A robot's right eye must look human and hold a camera. Take its centre as datum. It turns 20° each way on two upright 3 mm shoulder screws, whose 2.4 mm shoulders start 10 mm above and below on a frame that reaches in from behind; their heads are 4.6 mm across. Lids sweep past at a radius of 14.3 mm. The camera, 8 × 8 × 4 mm with a 6 mm lens 3 mm long, has its back 4.3 mm ahead of centre and gives off 0.6 W. A 1 mm aluminium sheet, glued to its back and to the eyeball round it, spreads that heat, so its seat may run about 30 K above the air inside the head. The sheet reaches 4 mm outward, 10 mm toward the nose and 9.8 mm up and down, its corners cut to stay within 11.5 mm of the lens's axis; on the nose's side a fin 11 mm wide is bent back from it, to 7 mm behind centre. A 12 mm iris disc is glued in front, its back 11.6 mm ahead. A ball joint that turns the eye seats 7 mm outward and 4 mm below centre, on a 2 mm tapping screw driven from above. Three a year.

I make it a white sphere of 13.8 mm radius, 0.5 mm inside the lids' sweep. Printed resin would be smoother but softens sooner in the camera's warmth, so I sinter it in PA12 and tumble it. The back is cut off 5 mm behind centre. That rim lies 21° behind the widest point, so at 20° of turn it still does not come round to the front. From behind, a cavity 23.8 mm wide and 20.4 mm high takes the frame, with 0.2 mm at each pivot face, and the aluminium sheet, with at least 0.4 mm round its edge. Its floor has an 8.2 mm square pocket for the camera and a 6.2 mm hole for the lens. The pivots run in 2 mm of wall, drilled in line to 3.05 mm, and counterbores sink the screw heads. A block left standing in the cavity seats the ball joint, with a 4.2 mm hole above it for the driver.

CAD program (CadQuery, mm):

```python
"""Right eyeball."""

import cadquery as cq

PLAY, RUN = 0.2, 0.05  # between printed faces; in a bore that is drilled or reamed after printing
LINK_T = 2
PIVOT_D = 3
PIVOT_HEAD = (4.6, 1.2)
SHOULDER = LINK_T + 2 * PLAY
PILOT = 1.7
EYE_R, EYE_BACK, EYE_BORE, EYE_FLOOR = 13.8, 5, 23.8, -4.3
IRIS_D = 12
IRIS_SEAT = -11.6
CAMERA_W = 8
CAMERA_T = 4
LENS_D = 6
PRONG_Z = 10
GAZE_ARM = 7
EYE_LINK_SEAT = 4
FACING = "XZ"


def block(x, y, z):
    """A box between the limits along the three axes."""
    size = [abs(b - a) for a, b in (x, y, z)]
    middle = tuple(sum(span) / 2 for span in (x, y, z))
    return cq.Workplane("XY").box(*size).translate(middle)


def rounds(spots, d, span, on="XY"):
    """Bosses or holes at spots of a plane, between two heights over it."""
    return (
        cq.Workplane(on)
        .workplane(offset=min(span))
        .pushPoints(spots)
        .circle(d / 2)
        .extrude(abs(span[1] - span[0]))
    )


def around(size):
    return -size / 2, size / 2


CENTRE = [(0, 0)]
side = -1

socket = (
    rounds(CENTRE, EYE_BORE, (-EYE_BACK - 1, -EYE_FLOOR), FACING)
    .intersect(block((-20, 20), (-20, 20), around(2 * (PRONG_Z + PLAY))))
    .cut(block((side * 4.6, side * 20), (-20, 2.6), (-20, -EYE_LINK_SEAT)))  # the ball link's seat
)

ball = (
    cq.Workplane(FACING)
    .sphere(EYE_R)
    .cut(block((-20, 20), (EYE_BACK, 20), (-20, 20)))
    .cut(socket)
    .cut(rounds(CENTRE, IRIS_D + PLAY, (-IRIS_SEAT, 20), FACING))
    .cut(rounds(CENTRE, LENS_D + PLAY, (0, 20), FACING))
    .cut(block(around(CAMERA_W + PLAY), (EYE_FLOOR - CAMERA_T, EYE_FLOOR), around(CAMERA_W + PLAY)))
    .cut(rounds(CENTRE, PIVOT_D + RUN, (-20, 20)))
)
for way in (1, -1):
    ball = ball.cut(
        rounds(CENTRE, PIVOT_HEAD[0] + 2 * PLAY, (way * (PRONG_Z + SHOULDER - PLAY), way * 20))
    )
ball = ball.cut(rounds([(side * GAZE_ARM, 0)], PILOT, (-10, 0)))
ball = ball.cut(rounds([(side * GAZE_ARM, 0)], 4.2, (0, 20)))  # for the driver

result = ball
```
